The right side of a benchtop chiller needs a cover that service staff can take off without disturbing the deck. Origin: machine's middle at bench level; x right, y rearward, z up, mm.

- Base: underside z 16, top z 18.3, side edge x 109.5, ends y ±223. M4 threads open downward at x 97, y -125, 0 and 125.
- Feet: 24 across, at (89.5, ±197), under the base.
- Deck skirt: inner faces x 113.8 and y ±223.8, lower edge z 516; deck's underside z 534.8.
- Grille and fascia: edge x 91.8, front y -223.
- Rear panel: edge x 92.5, outer face y 210. A corner post stands behind it, from y 208.8 forward.
- About 90 m³/h of warm air leaves beside the compressor, centred near y 70. Fingers must stay out.
- The cover must be earthed through its fixings.
- Wiped with wet cloths; 1,000 a year.

The deck's skirt can hold the top of this cover, so only the bottom needs bolts. The panel reaches z 524, 8 mm up behind the skirt with 0.8 mm of play. It goes in tilted, then its lower hook swings under the base and takes three M4 bolts. The hook is 23 mm wide and tapers beyond y ±150 to pass the feet.

It is 1.21 mm DC01 steel, punched, folded and powder-coated, with bare metal at the bolts for earthing. Strips 19.5 mm wide wrap round both ends, and their edges turn inward, which stiffens the tall sheet. The rear return is 13.7 mm deep, so it reaches just past the rear panel's face and closes the corner. The strips start 1.2 mm above the base's floor.

The air leaves through 95 slots of 4.6 × 29.5 mm, too narrow for a finger and all made with one punch. They open 0.0125 m²: 90 / 3600 / 0.0125 = 2 m/s.

The part in build123d (millimetres):

```python
"""Right panel. Its origin is at x 113, y 0, z 16 of the machine: on the outer face, level with the base's underside."""

from build123d import *

PANEL_T = 1.21
BASE_T = 2.28
WIDE_M4 = 5
WIDTH = 230
DEPTH = 450
SIDE_X, END_Y = WIDTH / 2 - 2, DEPTH / 2 - 2
FOOT_H = 16
FLOOR_Z = FOOT_H + BASE_T
STRIP_W, STRIP_Z, SIDE_TOP = 19.5, FLOOR_Z + 1.2, 524
STRIP_RETURN = 15  # clears the gooseneck punch
HOOK_W, HOOK_Y = 23, 150
SIDE_SCREW_X, SIDE_SCREW_YS = 97, (-125, 0, 125)
REAR_Y = 210
SLOT_W, SLOT_L, SLOT_PITCH, ROW_PITCH, SLOT_COLUMNS = 4.6, 29.5, 8.1, 35.75, 19
SIDE_ROWS, SIDE_VENT = 5, (75, 145)
POST_REAR = REAR_Y - PANEL_T
Z = Vector(0, 0, 1)
CUT = Mode.SUBTRACT


def at_x(x):
    return Plane.YZ.offset(x)


def at_y(y):
    return Plane.XZ.offset(-y)


def at_z(z):
    return Plane.XY.offset(z)


def rounded(plane, corners):
    """A polygon whose corners are (u, v) or (u, v, radius)."""
    with BuildSketch(plane) as outline:
        Polygon(*[c[:2] for c in corners], align=None)
        for u, v, radius in (c for c in corners if len(c) == 3):
            fillet(outline.vertices().sort_by_distance((u, v, 0))[0], radius)
    return outline.sketch


def fold(plane, line, length, t=PANEL_T, r=None):
    """Bent sheet, centred on the plane. The line is one face; the metal lies on its left; r is the inside radius."""
    r, points = r or t, [Vector(*p) for p in line]
    ways = [(b - a).normalized() for a, b in zip(points, points[1:])]
    near, far = [], []
    for p, a, b in zip(points, ways[:1] + ways, ways + ways[-1:]):
        q, turn = p + Z.cross(a + b) * (t / (1 + a.dot(b))), a.cross(b).Z
        radii = [(), ()] if a is b else [(r + t,), (r,)] if turn > 0 else [(r,), (r + t,)]
        near.append((p.X, p.Y, *radii[0]))
        far.append((q.X, q.Y, *radii[1]))
    extrude(rounded(plane, near + far[::-1]), length / 2, both=True)


def bosses(plane, at, d, length, taper=0, mode=Mode.ADD):
    with BuildSketch(plane) as outline:
        with Locations(*at):
            Circle(d / 2)
    extrude(outline.sketch, length, taper=taper, mode=mode)


def holes(plane, at, d, reach=3):
    bosses(plane.offset(-reach), at, d, 2 * reach, mode=CUT)


def vents(plane, centre, rows, columns=SLOT_COLUMNS):
    with BuildPart(mode=Mode.PRIVATE) as punch:
        with BuildSketch():
            SlotOverall(SLOT_L, SLOT_W, rotation=90)
        extrude(amount=2, both=True)
    with Locations(plane.location * Pos(*centre)):
        with GridLocations(SLOT_PITCH, ROW_PITCH, columns, rows):
            add(punch.part, mode=CUT)


mirrored = False

with BuildPart() as part:
    flat = END_Y - 2 * PANEL_T - 0.6
    fold(at_y(0), [(-HOOK_W, -PANEL_T), (0, -PANEL_T), (0, 10)], 2 * flat)
    for s in (1, -1):  # the hook under the base is mitred to pass the feet
        extrude(rounded(at_z(0), [(-5, s * flat), (-HOOK_W, s * flat), (-HOOK_W, s * HOOK_Y)]), 2, both=True, mode=CUT)
    fold(at_z((STRIP_Z + SIDE_TOP) / 2 - FOOT_H),
         [(-STRIP_W, STRIP_RETURN - END_Y), (-STRIP_W, -END_Y), (0, -END_Y), (0, END_Y), (-STRIP_W, END_Y), (-STRIP_W, POST_REAR + 0.5)], SIDE_TOP - STRIP_Z)
    holes(at_z(0), [(SIDE_SCREW_X - SIDE_X, y) for y in SIDE_SCREW_YS], WIDE_M4)
    vents(at_x(0), (SIDE_VENT[0], SIDE_VENT[1] - FOOT_H), SIDE_ROWS)
    if mirrored:
        mirror(about=Plane.YZ, mode=Mode.REPLACE)

result = part.part
```
